This part ties together the two hip-turning servos of a small walking robot and carries its 1.7 kg upper body, falls included. Datum: midway between the servo axes, on their upper lug faces; x left, y rear, z up.

- Servos at x ±57.5. Each has M2.5 nuts 17.3 mm either side of its axis, at y -4, 18 and 40. Its cap, 28.8 mm wide from y -13 to 42.5, rises 3.5 mm.
- Two bulkheads stand on top, held by M2.5 screws from above at x ±12 and ±32, y -18 and 36.
- A circuit board on M2.5 standoffs: x ±32, y -11 and 13.
- The chest shell takes M2.5 screws from the front at x ±27 and ±45, z -7, against a face at y -26.
- Leads with 16 x 8 mm plugs pass at x ±21, y 25.

Four a year, used indoors.

Nearly everything here meets one flat plane; only the chest screws need a face at right angles. That makes it a laser-cut sheet with two tabs folded down, in 5052, which takes an inside radius of one thickness. The tabs are 28 mm wide and reach 11.5 mm below the plate's underside.

The sheet is 2.5 mm thick, so an M2.5 thread gets 2.5/0.45 = 5.6 turns and no nuts are needed. Static load is small: 17 N in the middle of the 80 mm between the inner servo screws gives 340 N mm, or about 6 MPa beside the central window. That leaves room for falls.

Two openings of 29.4 x 56.1 mm let the servo caps through with 0.3 mm all round, so the plate lies flat on the lugs. Two 24 x 12 mm slots pass the plugs and take rubber grommets. Holes in and near the tabs are drilled after folding, because the bend would shift them.

The part in build123d (millimetres):

```python
"""Shelf."""

from collections import namedtuple
from functools import cache
from build123d import *

LEG_X, ANKLE_Z, SHANK, THIGH = 57.5, 55, 120, 120
KNEE_Z = ANKLE_Z + SHANK
HIP_Z = KNEE_Z + THIGH
Servo = namedtuple("Servo", "width length nose cap lug core row stations tail_row tail_station horn circle screw boss")
MEDIUM = Servo(width=40.2, length=61.1, nose=13, cap=20.5, lug=17, core=14.4, row=17.3, stations=(4, -18, -40), tail_row=11, tail_station=-45.3, horn=28, circle=22, screw=2.5, boss=10)
HORN_T = 3
HORN_GAP = 0.5
LUG_EDGE = 2.8
FACE_M = MEDIUM.cap + HORN_GAP + HORN_T
PLATE = 2.5
SHEET = 2
M25 = 2.5
CLEAR_25 = 2.7
GAP = 0.3
YOKE_TOP = 28.5
BOSS_COLLAR = 1
FLOOR_Z, FLOOR_T = HIP_Z + YOKE_TOP + BOSS_COLLAR, 5
FLOOR_TOP = FLOOR_Z + FLOOR_T
YAW_Z = FLOOR_TOP + FACE_M
SHELF_Z = YAW_Z + MEDIUM.lug
SHELF_W, SHELF_NOSE, SHELF_WING, SHELF_REAR, SHELF_TAB, SHELF_TONGUE = 158, 51, -18, 49, (36, 28, 11.5), (19, -25)
SHELF_WINDOW, SHELF_SLOT_AT, SHELF_SLOT = (0, 0, 44, 22), (21, 25), (24, 12)  # an XT60 plug passes the slots
FRAME_FRONT = -26
FRAME_REAR = 44
FOOT_HOLE = 8
FOOT_SCREW = (12, 32)
POWER_AT = (0, 1)
POWER_HOLES = (64, 24)
CHEST_SCREWS = [(s * x, z) for s in (-1, 1) for x, z in ((27, 363.5), (45, 363.5), (47, 461.5))]
Y = Vector(0, 1, 0)
Z = Vector(0, 0, 1)
CUT = Mode.SUBTRACT
DOWN = (Align.CENTER, Align.CENTER, Align.MAX)


def lugs(s, *stations, tail=False):
    """The screws of a servo case, at the stations named."""
    return [(k * s.row, s.stations[i]) for i in stations for k in (-1, 1)] + [(k * s.tail_row, s.tail_station) for k in (-1, 1) if tail]


def corners(size, at=(0, 0)):
    return [(at[0] + i * size[0] / 2, at[1] + j * size[1] / 2) for i in (-1, 1) for j in (-1, 1)]


def mirrored(half):
    return half + [(-x, y) for x, y in reversed(half)]


def front(y):
    """A plane that shows x and z, at y; it faces forward."""
    return Plane.XZ.offset(-y)


def holes(points, d):
    with Locations(*points):
        Circle(d / 2, mode=CUT)


def windows(spots, r=3.5):
    for x, y, w, h in spots:
        with Locations((x, y)):
            RectangleRounded(w, h, r, mode=CUT)


def drill(plane, points, d, depth, mode=CUT):
    """Round holes (or bosses) that go from the plane into what lies behind it."""
    with Locations(*[plane.location * Pos(x, y) for x, y in points]):
        Cylinder(d / 2, depth, align=DOWN, mode=mode)


def fold(root, out, up, width, height=0, t=SHEET):
    """A square bend of inside radius t. It leaves the sheet's inner face at root along out, and turns toward up; with height, its flange too."""
    with BuildSketch(Plane(root, x_dir=out, z_dir=out.cross(up))) as section:
        with Locations((0, t)):
            Circle(2 * t)
            Circle(t, mode=CUT)
            Rectangle(2 * t, 2 * t, align=(Align.MIN, Align.MAX), mode=Mode.INTERSECT)
        if height:
            with Locations((t, t)):
                Rectangle(t, height - t, align=Align.MIN)
    extrude(section.sketch, width / 2, both=True)


def on_yaw_servos(*stations):
    return [(s * LEG_X + x, -y) for s in (-1, 1) for x, y in lugs(MEDIUM, *stations)]


def cap_opening(s, at, turn=0):
    """The opening in a plate that lies on a servo's lugs."""
    length = s.nose - s.tail_station - LUG_EDGE + 2 * GAP
    with Locations(Pos(*at) * Rot(0, 0, turn) * Pos(0, s.nose + GAP - length / 2)):
        RectangleRounded(2 * (s.core + GAP), length, 3, mode=CUT)


YAW_AXES = [(-LEG_X, 0), (LEG_X, 0)]
FOOT_SCREWS = [(s * x, y) for s in (-1, 1) for x in FOOT_SCREW for y in (FRAME_FRONT + FOOT_HOLE, FRAME_REAR - FOOT_HOLE)]
SHELF_SLOTS = [(s * SHELF_SLOT_AT[0], SHELF_SLOT_AT[1]) for s in (-1, 1)]


@cache
def make_shelf():
    """Lies on the yaw servos and carries the frame; its two tabs take the lower chest screws. The origin is on the ground under the robot, 370.5 mm below the brief's datum."""
    root, (tab_x, tab_w, tab_h) = FRAME_FRONT + 2 * PLATE, SHELF_TAB
    with BuildPart() as part:
        with BuildSketch(Plane.XY.offset(SHELF_Z)) as face:
            Polygon(*mirrored([SHELF_TONGUE, (SHELF_TONGUE[0], root), (SHELF_NOSE, root), (SHELF_NOSE + 4, SHELF_WING), (SHELF_W / 2, SHELF_WING), (SHELF_W / 2, SHELF_REAR)]), align=None)
            fillet([v for v in face.vertices() if abs(v.X) > LEG_X], 5)
            for at in YAW_AXES:
                cap_opening(MEDIUM, at, 180)
            windows([SHELF_WINDOW])
            with Locations(*SHELF_SLOTS):
                SlotOverall(*SHELF_SLOT, mode=CUT)
            holes(on_yaw_servos(0, 1, 2), CLEAR_25)
            holes(FOOT_SCREWS + corners(POWER_HOLES, POWER_AT), M25)
        extrude(amount=PLATE)
        for s in (-1, 1):
            fold((s * tab_x, root, SHELF_Z), -Y, -Z, tab_w, tab_h, PLATE)
        drill(front(FRAME_FRONT), [p for p in CHEST_SCREWS if p[1] < SHELF_Z], M25, PLATE)
    return part.part


result = make_shelf()
```
